- Two of these guide the plate that drives 48 pistons up and down in a pipetting head.
- Heights count from the underside of the pump block that holds the rod.
- Pump block: 10 mm thick, reamed bore 6.00 mm. The rod must stay fixed in it.
- Gland: a 5 mm plate on the block, bore 6.00 mm, located by the rods.
- Bronze bush in the moving plate: bore 6.00 mm, 24 mm long. Its lower end travels from 15 to 31.5 mm up.
- A motor shelf closes the space 55.5 mm up.
- Load: 150 N acts on the plate 18 mm in front of its drive nut, so 2.7 N m tilts the plate, half of it on each rod.
- Runs at 15 to 30 °C, in a head wiped with ethanol.
- 400 a year.

The rod needs a tight fit in the block and a sliding fit in gland and bush, yet all three bores are 6.00 mm. The fits are therefore ground on the rod, and one reamer size serves every bore.

It is sawn from stainless 420 bar, hardened to 52 HRC against wear from the bush, then ground.

- **Shank:** 6.03 mm over the first 9 mm, so it presses into the block with 0.03 mm of interference.
- **Running part:** 5.94 mm, reached at the block's top. It leaves 0.06 mm of play in gland and bush.
- **Length:** 55 mm, 0.5 mm short of the shelf. At the top of the stroke the bush is still guided over nearly its whole length.
- **Strength:** the tilt bends each rod with 1,350 N mm, or 1,350 / (π × 5.94³ / 32) = 66 MPa, low for hardened steel.
- **Ends:** 0.3 mm chamfers lead it into the block and the bush on to it.

CAD program (build123d, mm):

```python
"""Guide rod."""

from build123d import *

PUMP_LOW = 13
PUMP_TOP = 23
ROD_D = 6
ROD_L = 55
ROD_SHANK = ROD_D + 0.03
ROD_RUN = ROD_D - 0.06
LEAD_IN = 0.3
ROD = [(d / 2, z) for d, z in ((ROD_SHANK - 2 * LEAD_IN, 0), (ROD_SHANK, LEAD_IN), (ROD_SHANK, PUMP_TOP - PUMP_LOW - 1), (ROD_RUN, PUMP_TOP - PUMP_LOW), (ROD_RUN, ROD_L - LEAD_IN), (ROD_RUN - 2 * LEAD_IN, ROD_L))]


def revolved(*points):
    with BuildPart() as body:
        with BuildSketch(Plane.XZ):
            Polygon(*points, align=None)
        revolve(axis=Axis.Z)
    return body.part


result = revolved((0, 0), *ROD, (0, ROD_L))
```
